This floor of a refrigerated benchtop centrifuge (2,000 a year) bears 128 kg, its own weight included, and must help to stop four loose rotor carriers that hold 16 kJ. In mm from the spindle, x forward and y right, it takes M6 feet at x -252/266, y -255/435; an armour ring, M8 on radius 278 at 45/135/215/315°; motor mounts, M8 on radius 78 at 60/180/300°; a compressor, M6 at (130±101.5, 366±61); a condenser, M6 at (-150, 336/426); a brake resistor, M4 clinch nuts at (-62±28.6, 392±35); a gas spring that pushes with up to 540 N, M6 at (-185±17, -239); and four M4 earth studs. M6 screws 30 mm above its underside hold the casing at y -278/458 (x -238, 16, 270), the rear panel at x -279 (y -247, -80, 100, 260, 427) and the bulkhead at x 291 (y ±80, ±235), while air must rise round the motor, 76 mm in radius.

One plate has to carry every heavy unit and also act as armour, so it is 6.35 mm S235, laser cut, folded and zinc plated. Whether it stops the fragments must be shown by a burst test. The thickness gives M6 threads just over one diameter of length (6.35 / 6), so feet, compressor, condenser and housing screw straight into it.

Rims 42 mm high on all four sides stiffen the floor. They also put the housing's screw holes above the bends, which end 16 mm up. The corners are notched by 19 mm, so that the bends do not run into each other. At the front, the side rims reach 10 mm further than the notch allows, because the hole at x 270 would otherwise break through their edge.

Fifteen slots of 50 x 7 mm lie between the motor mounts. They run from radius 53 to 103 mm, so at least 27 mm of each stays open beyond the motor's outline.

CAD program (CadQuery, mm):

```python
"""Base. The spindle is the z axis; z = 0 is the bench, 20 below the plate's underside."""

from math import cos, radians, sin
import cadquery as cq

CLEAR = {3: 3.4, 4: 4.5, 5: 5.5, 6: 6.6, 8: 9}  # ISO 273 medium
SHEET = 1.52
PLATE = 3.04
ARMOUR = 6.35
SLAB = 12.7


def polar(r, angle):
    return (r * cos(radians(angle)), r * sin(radians(angle)))


HALF = 282.5
RIGHT = 462.5
REAR = -282
SEAM = 294
BOTTOM = 20
FLOOR, BULKHEAD, BACK = BOTTOM + ARMOUR, SEAM - PLATE, REAR + PLATE
DIMPLE_XS = (-238, 16, 270)
DIMPLE_Z = 50
DIMPLE_H = 3
BASE_LEFT, BASE_RIGHT, BASE_RIM = -HALF + SHEET + DIMPLE_H, RIGHT - SHEET - DIMPLE_H, 62
FEET = [(x, y) for x in (-252, 266) for y in (-255, 435)]
VENT_L = 50
FLOOR_VENTS = [a + b for a in (0, 120, 240) for b in range(-30, 31, 15)]  # angles of the slots between the motor mounts
REAR_SCREWS = [(y, DIMPLE_Z) for y in (-247, -80, 100, 260, 427)]
FRONT_SCREWS = [(y, DIMPLE_Z) for y in (-235, -80, 80, 235)]
SIDE_PLAY = 0.3
STRUT_X = -185
STRUT_Y = -252
LUG_HOLES = (-17, 17)
LUG_Y = STRUT_Y + SLAB + SIDE_PLAY
GUARD_R = 256
GUARD_LUGS = (45, 135, 215, 315)
GUARD_BOLT_R = GUARD_R + 22
MOUNT_R = 78
MOUNT_ANGLES = (60, 180, 300)
MOUNTS = [polar(MOUNT_R, a) for a in MOUNT_ANGLES]
THROUGH_BOLTS = [polar(GUARD_BOLT_R, a) for a in GUARD_LUGS] + MOUNTS
BAY_Y = 366
COMPRESSOR_X = 130
COMPRESSOR_FEET = [(COMPRESSOR_X + a, BAY_Y + b) for a in (-101.5, 101.5) for b in (-61, 61)]
CONDENSER_FEET = [(-150, BAY_Y + b) for b in (-30, 60)]
RESISTOR_AT = (-62, 392)
RESISTOR_HOLES = [(RESISTOR_AT[0] + a, RESISTOR_AT[1] + b) for a in (-28.6, 28.6) for b in (-35, 35)]
EARTH_STUDS = [(-235, -130), (160, -45), (225, 255), (-252, -100)]

bend, corner = 10, 19


def folded(workplane, low, high):
    """The section of a bent sheet: a floor with a wall up to the rim at each end."""
    outer = bend + ARMOUR
    return (
        workplane.moveTo(low, BASE_RIM)
        .lineTo(low, BOTTOM + outer)
        .tangentArcPoint((outer, -outer))
        .lineTo(high - outer, BOTTOM)
        .tangentArcPoint((outer, outer))
        .lineTo(high, BASE_RIM)
        .lineTo(high - ARMOUR, BASE_RIM)
        .lineTo(high - ARMOUR, FLOOR + bend)
        .tangentArcPoint((-bend, -bend))
        .lineTo(low + outer, FLOOR)
        .tangentArcPoint((-bend, bend))
        .lineTo(low + ARMOUR, BASE_RIM)
        .close()
    )


base = folded(cq.Workplane("YZ", origin=(BACK + corner, 0, 0)), BASE_LEFT, BASE_RIGHT).extrude(
    BULKHEAD - BACK - 2 * corner
)
base = base.union(
    folded(cq.Workplane("XZ", origin=(0, BASE_LEFT + corner, 0)), BACK, BULKHEAD).extrude(
        -(BASE_RIGHT - BASE_LEFT - 2 * corner)
    )
)
for y in (BASE_LEFT, BASE_RIGHT - ARMOUR):
    base = base.union(
        cq.Workplane("XY")
        .box(DIMPLE_XS[-1] + 12 - (BULKHEAD - corner), ARMOUR, BASE_RIM - BOTTOM - corner, centered=False)
        .translate((BULKHEAD - corner, y, BOTTOM + corner))
    )

floor = cq.Workplane("XY", origin=(0, 0, BOTTOM))
for d, points in (
    (CLEAR[8], THROUGH_BOLTS),
    (6, FEET + COMPRESSOR_FEET + CONDENSER_FEET),
    (4, EARTH_STUDS),
    (CLEAR[6], [(STRUT_X + a, LUG_Y) for a in LUG_HOLES]),
    (5.4, RESISTOR_HOLES),
):
    base = base.cut(floor.pushPoints(points).circle(d / 2).extrude(ARMOUR))

base = (
    base.cut(
        cq.Workplane("XZ", origin=(0, -HALF, 0))
        .pushPoints([(x, DIMPLE_Z) for x in DIMPLE_XS])
        .circle(3)
        .extrude(-(RIGHT + HALF))
    )
    .cut(cq.Workplane("YZ", origin=(REAR, 0, 0)).pushPoints(REAR_SCREWS).circle(3).extrude(10))
    .cut(cq.Workplane("YZ", origin=(SEAM, 0, 0)).pushPoints(FRONT_SCREWS).circle(3).extrude(-10))
)

for angle in FLOOR_VENTS:
    base = base.cut(
        floor.transformed(rotate=(0, 0, angle)).center(MOUNT_R, 0).slot2D(VENT_L, 7).extrude(ARMOUR)
    )

result = base
```
